Running surface of a mecanum wheel's roller. Datum: the roller's middle, on its own axis, mm.

- Wheel: must roll as a true circle of 37 diameter on six rollers. Their axes lie 13.5 from the axle and 45° to it.
- Core: a rigid double cone, 4.4 across at the middle and 3.4 at its ends, 25 long. The tread must stay on it.
- Wheel plates stand 12.7 to each side of the middle. The tread must never rub on them.
- Surface: school tables and hard floors, dry. It should grip without marking.
- Load: about 1 N when driving, 17 N when a card is pushed into the car.
- Yearly need: 120,000.

The wheel's radius of 18.5 mm less the 13.5 mm to the roller's axis gives 5 mm, so the tread is 10 mm across at its middle. Toward the ends the slanted axis moves away from the axle, and the tread must thin to keep the wheel round. One arc of 33 mm radius does this, down to 5.4 mm at a length of 24.2 mm.

On that length the contact with the floor runs about 30° of the wheel to each side. Six rollers need 30°, so each takes over just as the last one leaves.

TPE grips a table top and can be moulded straight over the core. The core's two cones then key it: it cannot slide off either way. The rubber is 2.8 mm thick at the middle and 1 mm at the ends.

The tread ends 0.4 mm short of the core at each end, so only the core can meet the plates. One side of one end face is sunk a further 0.3 mm, to hide the stub of the gate.

The part in CadQuery (millimetres):

```python
"""Roller."""

import math
import cadquery as cq

ROLLER_D, ROLLER_END_D, ROLLER_L = 10, 5.4, 24.2
GATE_SINK = 0.3
CORE_D = 4.4
CORE_END_D = 3.4
CORE_L = 25


def barrel(gap, edge, length):
    """Half section of a roller, gap larger all round. One arc keeps the wheel's envelope round."""
    rise = (ROLLER_D - ROLLER_END_D) / 2
    arc = ((ROLLER_L / 2) ** 2 + rise ** 2) / (2 * rise) + gap
    half, middle = length / 2, ROLLER_D / 2 + gap
    end = middle - arc + math.sqrt(arc ** 2 - half ** 2)
    return (
        cq.Sketch()
        .arc((end, -half), (middle, 0), (end, half))
        .segment((end, half), (0, half))
        .segment((0, half), (0, -half))
        .segment((0, -half), (end, -half))
        .assemble()
        .vertices(">X")
        .fillet(edge)
        .reset()
    )


# A round hole along z, narrowing from the middle to both ends
core = (
    cq.Workplane("XZ")
    .polyline([
        (0, -CORE_L / 2),
        (CORE_END_D / 2, -CORE_L / 2),
        (CORE_D / 2, 0),
        (CORE_END_D / 2, CORE_L / 2),
        (0, CORE_L / 2),
    ])
    .close()
    .revolve(360, (0, 0, 0), (0, 1, 0))
)

# sinks the gate's stub
gate_y, gate_z = CORE_END_D / 2 - 0.2, ROLLER_L / 2 - GATE_SINK
gate = cq.Workplane("XY", origin=(0, gate_y, gate_z)).box(
    2 * ROLLER_D, ROLLER_D - gate_y, ROLLER_L - gate_z, centered=(True, False, False)
)

tread = (
    cq.Workplane("XZ")
    .placeSketch(barrel(0, 0.4, ROLLER_L))
    .revolve(360, (0, 0, 0), (0, 1, 0))
    .cut(core)
    .cut(gate)
)

result = tread
```
